Forty of these stand in a ring between two flat steel discs and throw the air outward in a fan wheel of 225 mm. The discs are 1.2 mm thick with inner faces 88.8 mm apart. Each has a lens-shaped slot per blade, 8.9 mm long and 1.4 mm wide at the middle, whose outer side is curved at 17.7 mm radius. The blade must hold the discs at their distance and fasten to both without welding or loose pieces. It has to stay between radii of 88 and 112.5 mm from the wheel's axis. At 1,270 rpm it feels about 1,800 m/s² outward, and at start some 1.5 N round the wheel. It runs in damp air. With 20,000 wheels a year, 800,000 are needed.

At 800,000 a year the blade has to come ready to fit from a progressive die, so it is one strip of 0.6 mm galvanised steel with a single curve of 17 mm inside radius over 80°. The curve turns the air forward, and it makes the thin sheet a section about 4.6 mm deep, which resists bowing between the discs.

The strip is 88.8 mm long between its shoulders, and these set the distance of the discs. A tab 8.5 mm wide at the middle of each end passes the slot and is folded over toward the convex side, clamping the disc against the shoulders. The tab's end is rounded.

A blade weighs about 10.6 g, so it pulls outward with 19 N, or about 10 N at each tab.

The part in CadQuery (millimetres):

```python
"""Blade. Curved about z; a tab at each end passes its slot and is folded to the convex side."""

import cadquery as cq

WHEEL_BACK = 30
WHEEL_FRONT = 120
SHEET = 1.2
BLADE_T = 0.6
BLADE_R = 17
BLADE_SWEEP = 80
BLADE_L = WHEEL_FRONT - SHEET - WHEEL_BACK
TAB_W = 8.5
TAB_L = 6

tabs = True

back, end = BLADE_R + BLADE_T, BLADE_L / 2

blade = (
    cq.Workplane("XZ")
    .moveTo(BLADE_R + BLADE_T / 2, 0)
    .rect(BLADE_T, BLADE_L)
    .revolve(BLADE_SWEEP, (0, 0, 0), (0, 1, 0))
    .rotate((0, 0, 0), (0, 0, 1), -BLADE_SWEEP / 2)
)

if tabs:
    top = end + SHEET + BLADE_T
    fold = (
        cq.Workplane("XZ")
        .moveTo(BLADE_R, end)
        .lineTo(back, end)
        .lineTo(back, end + SHEET)
        .lineTo(BLADE_R + TAB_L + 1, end + SHEET)
        .lineTo(BLADE_R + TAB_L + 1, top)
        .lineTo(back, top)
        .tangentArcPoint((BLADE_R, top - BLADE_T), relative=False)
        .close()
        .revolve(BLADE_SWEEP, (0, 0, 0), (0, 1, 0))
        .rotate((0, 0, 0), (0, 0, 1), -BLADE_SWEEP / 2)
    )
    outline = (
        cq.Workplane("XY")
        .center(BLADE_R, 0)
        .slot2D(2 * TAB_L, TAB_W)
        .extrude(BLADE_L)
    )
    tab = fold.intersect(outline)
    blade = blade.union(tab).union(tab.mirror("XY"))

result = blade
```
